Three identical gears in a row reduce the speed of a small toy motor, each turning freely on a fixed 2 mm steel pin. Take the gear's back face as datum. A 10-tooth pinion of module 0.5, with a profile shift of +0.3, drives it at a centre distance of 10.5 mm and must be slowed 3.2 times; this mesh has the first 2 mm of length. The gear in turn drives the next one's large wheel, 10.5 mm away and 2.5 to 4.5 mm from the datum. The last of the three drives a 38-tooth gear instead, 12 mm away and 2.9 to 5.4 mm from the datum, with up to 12 N on the teeth. Fixed faces stand 0.2 mm behind the datum and 5.6 mm in front of it. The fastest gear runs at 2,800 rpm in grease, and 300,000 are needed a year.

A reduction of 3.2 from a 10-tooth driver asks for 32 teeth, and both centre distances then ask for a 10-tooth pinion on the same gear. I mould the two as one piece in acetal, which runs quietly on a steel pin.

Ten teeth would be badly undercut. The pinion is shifted by +0.3 to thicken its roots, and the wheel by −0.3, so the centre distance stays at 10.5 mm. About 1 mm of wall is left between the pinion's roots and the 2.1 mm bore.

The wheel is 2 mm wide, which leaves 0.5 mm to the next gear's wheel. The whole gear is 5.4 mm long, so the pinion covers the full 2.5 mm face of the last mesh. There the 12 N comes to about 30 MPa at the tooth root.

Three pin gates in the wheel's back fill it evenly and keep it round. They sit in dimples 0.3 mm deep, so their stubs stay clear of the wheel of the gear before, which turns 0.5 mm behind.

The part in build123d (millimetres):

```python
"""Compound gear."""

import math
from build123d import *

FAR = 60  # a length that reaches well past the gear
ARC = True
MODULE = 0.5
PINION_TEETH = 10
WHEEL_TEETH = 32
SHIFT = 0.3
BACKLASH = 0.08
WHEEL_W = 2
COMPOUND_L = 5.4
GEAR_BORE = 2.1
GATE_RING, GATE_D, DIMPLE_D, DIMPLE_DEPTH = 4.5, 0.8, 2.6, 0.3  # each wheel is filled through three pin gates, sunk in its back
LEAD_IN = 0.3


def slope(degrees):
    return math.tan(math.radians(degrees))


def polar(r, degrees, origin=(0, 0)):
    return origin[0] + r * math.cos(math.radians(degrees)), origin[1] + r * math.sin(math.radians(degrees))


def contour(outline, plane=Plane.XY):
    """A closed wire of lines and arcs."""
    points, edges = [plane.from_local_coords(p[:2]) for p in outline], []
    for k, corner in enumerate(outline):
        after = (k + 1) % len(outline)
        if len(corner) > 2:
            edges.append(Edge.make_three_point_arc(points[k - 1], points[k], points[after]))
        elif len(outline[after]) == 2:
            edges.append(Edge.make_line(points[k], points[after]))
    return Wire(edges)


def post(at, start, end, d, draft=0, plane=None):
    """A round bar that leans in by draft from start to end: along Y at a point in XZ, or along the normal of the plane given."""
    first, last = ((plane.offset(v) if plane else Plane.XZ.offset(-v)).from_local_coords(at) for v in (start, end))
    base, long = Plane(first, z_dir=last - first), abs(end - start)
    return Solid.make_cone(d / 2, d / 2 - long * slope(draft), long, base) if draft else Solid.make_cylinder(d / 2, long, base)


def teeth(count, shift, topped=FAR):
    """A wheel of involute teeth, 20 degrees, with a tooth on +x."""
    pitch, pressure = MODULE * count / 2, math.radians(20)
    base, tip, root = pitch * math.cos(pressure), min(pitch + MODULE * (1 + shift), topped / 2), pitch - MODULE * (1.25 - shift)
    thick = MODULE * (math.pi / 2 + 2 * shift * math.tan(pressure)) - BACKLASH

    def half_angle(r):
        angle = math.acos(min(base / r, 1))
        return math.degrees(thick / 2 / pitch + math.tan(pressure) - pressure - math.tan(angle) + angle)

    low = max(base, root)
    flank = [(root,)] * (root < base) + [(low,), ((low + tip) / 2, ARC), (tip,)]
    return Face(contour([(*polar(r, 360 * k / count + way * half_angle(r)), *mark)
                         for k in range(count) for way in (-1, 1) for r, *mark in flank[::-way]]))


def lead_in(at, face, way, d):
    """A chamfer at the mouth of a bore along Z, which runs that way from its face."""
    return post(at, face, face + way * 2 * LEAD_IN, d + 2 * LEAD_IN, 45, Plane.XY)


def gate_places(radius=GATE_RING):
    return [polar(radius, angle) for angle in (0, 120, 240)]


def gate_dimples():
    return [post(at, 0, DIMPLE_DEPTH, DIMPLE_D, 45, Plane.XY).cut(post(at, 0, DIMPLE_DEPTH, GATE_D, -10, Plane.XY)) for at in gate_places()]


with BuildPart() as gear:
    with BuildSketch():
        add(teeth(WHEEL_TEETH, -SHIFT))
    extrude(amount=WHEEL_W)
    with BuildSketch():
        add(teeth(PINION_TEETH, SHIFT))
    extrude(amount=COMPOUND_L)
    Cylinder(GEAR_BORE / 2, FAR, mode=Mode.SUBTRACT)
    add([*gate_dimples(), lead_in((0, 0), COMPOUND_L, -1, GEAR_BORE)], mode=Mode.SUBTRACT)

result = gear.part
```
